Design the sliding nose of a sprung pushrod that bears on a guitar's bridge block. It runs in a 6.5 mm bore through a 5 mm thick post; from the post's front face, the tip rests anywhere from 3 to 12.7 mm out and can be pressed back level with that face, and the nose must stay guided throughout. The tip is a bought 4 mm hardened ball. The rear takes an M4 x 0.7 rod that ends in a 2.5 mm dog point, 2 mm long, and the two must turn as one when the rod is turned with a key. With the tip 6.2 mm out, a nut on the rod stands 17.4 mm behind the tip and must not be touched. The block can push with 220 N along the axis. Quantity: 1,500 a year.

The nose slides in its post and turns with the rod, so it is a plain round piece, turned from C360 brass bar to 6.4 mm for 0.1 mm of play.

Its length follows from the guiding. With the ball 1 mm proud and the tip 12.7 mm out, 11.7 mm of body stands in front of the post; a 16 mm body leaves 4.3 mm in the bore. Pressed back level, it still has 4 mm there. Body and ball make 17 mm, 0.4 mm short of the nut.

The ball is pressed into a 3.96 mm pocket, 3 mm deep. Its equator lies 1 mm below the rim, so the wall grips it at full diameter, and the 220 N goes straight into the pocket's floor, which may dent a little.

At the rear, the rod's point tightens against the drill's 118° cone, 8.5 mm deep, which also centres it, and threadlocker keeps it tight. The tap runs 7.2 mm deep and the rod's thread ends at 6.5 mm, so the point seats before the thread runs out.

The model, in FreeCAD:

```python
"""Plunger. The tapped end is z = 0."""

import math
import FreeCAD as App
import Part
from FreeCAD import Vector

front_bore = 6.5
running_play = 0.1  # off the plunger's diameter: it takes up the rod's bow and the threads' run-out
thread_d = 4
pitch = 0.7
tap_drill = 3.3
sink_d = 4.6  # at the mouth of the tapped hole
dog_d = 2.5
plunger_l = 16
plunger_chamfer = 0.4
rod_engaged = 8.5
drill_angle = 118  # the drill's cone seats and centres the rod's point
ball_d = 4
ball_proud = 1
ball_grip = 0.04  # press fit
plunger_d = front_bore - running_play
drill_slope = 1 / math.tan(math.radians(drill_angle / 2))
drill_point = tap_drill / 2 * drill_slope
plunger_drill_depth = rod_engaged - (tap_drill - dog_d) / 2 * drill_slope
plunger_tap_depth = plunger_drill_depth - 1.5 * pitch
pocket_d = ball_d - ball_grip
pocket_depth = ball_d - ball_proud

drill_profile = Part.makePolygon([
    Vector(0, 0, 0),
    Vector(tap_drill / 2, 0, 0),
    Vector(tap_drill / 2, 0, plunger_drill_depth),
    Vector(0, 0, plunger_drill_depth + drill_point),
    Vector(0, 0, 0),
])
drill = Part.Face(drill_profile).revolve(Vector(0, 0, 0), Vector(0, 0, 1), 360)

thread = Part.makeCylinder(thread_d / 2, plunger_tap_depth)
sink = Part.makeCone(sink_d / 2, thread_d / 2, (sink_d - thread_d) / 2)
pocket = Part.makeCylinder(pocket_d / 2, pocket_depth, Vector(0, 0, plunger_l - pocket_depth))

plunger = Part.makeCylinder(plunger_d / 2, plunger_l)
rims = [e for e in plunger.Edges if isinstance(e.Curve, Part.Circle)]
plunger = plunger.makeChamfer(plunger_chamfer, rims)
plunger = plunger.cut(thread).cut(sink).cut(drill).cut(pocket)

result = plunger
Part.show(result)
```
